- Purpose: a blunt buffer under the lid of a guard cage. If a line or hook bends the lid down, this must meet the current meter's tip before any steel does.
- Datum: the lid's underside. The lid is 6 mm stainless steel with a 45 mm disc in its middle and a 5.5 hole for an M5x16 screw from above.
- The meter's titanium tip, 24 across, is on the same axis, 62 below the datum. At least 20 must stay free above it in normal use.
- The buffer has to be softer than titanium, and must not swell or rot in sea water.
- Yellow, like the cage.
- One a year.

A plain cylinder is all this needs. Yellow acetal rod is softer than the titanium tip, hardly swells in water and needs no paint.

The rod is 45 in diameter, like the disc above it. That covers the 24 mm tip with about 10 mm to spare all round, so the tip still meets its face, not its edge, if the lid bends a little askew. Sawn to 35 long, it ends 27 above the tip: more than the 20 asked for, and well ahead of the lid's steel bars.

One M5 thread in the upper end, 12 deep, takes the 10 mm of screw that come through the lid. It is blind, so more than 20 mm of plastic stays between the screw and the meter. Sawing, drilling and tapping finish the part.

CAD program (build123d, mm):

```python
"""Cage hub. Z = 0 is its lower end; the lid's underside, the brief's datum, is at Z = 35."""

from build123d import *

CAGE_HUB_D, CAGE_HUB_H = 45, 35
PITCH = {3: 0.5, 4: 0.7, 5: 0.8, 6: 1, 8: 1.25, 10: 1.5, 12: 1.75, 16: 1.5}
X = Vector(1, 0, 0)
Z = Vector(0, 0, 1)
UP = (Align.CENTER, Align.CENTER, Align.MIN)
DOWN = (Align.CENTER, Align.CENTER, Align.MAX)
CUT = Mode.SUBTRACT


def at(point, way=Z, across=None):
    """A place whose Z points along way."""
    way = Vector(way)
    return Plane(point, across or (X if abs(way.X) < 0.5 else Z.cross(way)), way).location


def top(points, z):
    return [at((x, y, z)) for x, y in points]


def drill(spots, d, depth):
    with Locations(*spots):
        Cylinder(d / 2, depth, align=DOWN, mode=CUT)


def tap(spots, d, depth):
    """A blind thread, with its core hole three pitches deeper."""
    drill(spots, d, depth)
    drill(spots, d - PITCH[d], depth + 3 * PITCH[d])


with BuildPart() as hub:
    Cylinder(CAGE_HUB_D / 2, CAGE_HUB_H, align=UP)
    tap(top([(0, 0)], CAGE_HUB_H), 5, 12)

result = hub.part
```
